A microscope's two fine focus knobs share one shaft, which also drives a small gear on the left. Measured each way from its middle, the shaft passes through a hollow shaft of 4 mm bore and turns in 3.03 mm holes in brass plates at 56.1 to 57.6 mm, while the 12-tooth gear, with a 3 mm bore and a 5.05 mm root diameter, sits at 53.4 to 55.9 mm on the left only. Each knob has a hole 2.2 mm across two flats, is clamped by an M3 lock nut ending at 74.3 mm against a washer whose inner face lies at 62.6 mm, and overhangs to 84.8 mm; a spring pulls with 4.7 N along the shaft, torque stays below 7 N mm, one scale division on the right knob is 2.4 degrees, and 20,000 shafts are needed a year.

The shaft must carry a turn from the right knob to the left gear without visible wind-up. At 3 mm diameter it twists 7 x 116/(80,000 x 7.95) = 0.0013 rad, or 0.07 degrees, against 2.4 for a division. That diameter also leaves 0.5 mm all round in the hollow shaft and 1 mm of metal under the gear's teeth.

It is turned from 42CrMo4, milled at the ends and blackened. The knobs overhang their bearings by 27 mm, and a knock there bends this steel less easily than a plain free-cutting one.

- Two flats, 2.2 mm apart, run from 62.6 mm to each end. They drive the knobs, and where they start they leave a step that takes the nut's squeeze.
- The ends are threaded M3 over the flats and stand 1.2 mm out of the nuts.
- A 3.06 mm knurl, 2.5 mm long, holds the gear, which slides along the rest of the shaft.

CAD program (OpenSCAD, mm):

```openscad
// Fine shaft.

$fn = 96;

SIDES = [-1, 1];
LARGE_W = 2.5;
SUN_Y = 53.4;
FINE_D = 3;
FINE_FLATS = 2.2;
FINE_STEP = 62.6;
FINE_END = 75.5;
FINE_SHAFT = [[2.4, -FINE_END], [FINE_D, 0.3 - FINE_END], [FINE_D, FINE_END - 0.3], [2.4, FINE_END]];
eps = 0.01;

// A solid of revolution from [diameter, z] pairs, listed upward.
module turned(outside) {
    rotate_extrude()
        polygon([
            [0, outside[0][1]],
            for (p = outside) [p[0] / 2, p[1]],
            [0, outside[len(outside) - 1][1]]
        ]);
}

// The material beside one flat, at the upper end on the +x side.
module flat_cut() {
    translate([FINE_FLATS / 2, -FINE_D, FINE_STEP])
        cube([FINE_D - FINE_FLATS / 2, 2 * FINE_D, FINE_END - FINE_STEP + eps]);
}

difference() {
    union() {
        turned(FINE_SHAFT);
        translate([0, 0, SUN_Y])
            cylinder(d = FINE_D + 0.06, h = LARGE_W);  // the knurl
    }
    for (a = SIDES, b = SIDES)
        mirror([a < 0 ? 1 : 0, 0, 0])
            mirror([0, 0, b < 0 ? 1 : 0])
                flat_cut();
}
```
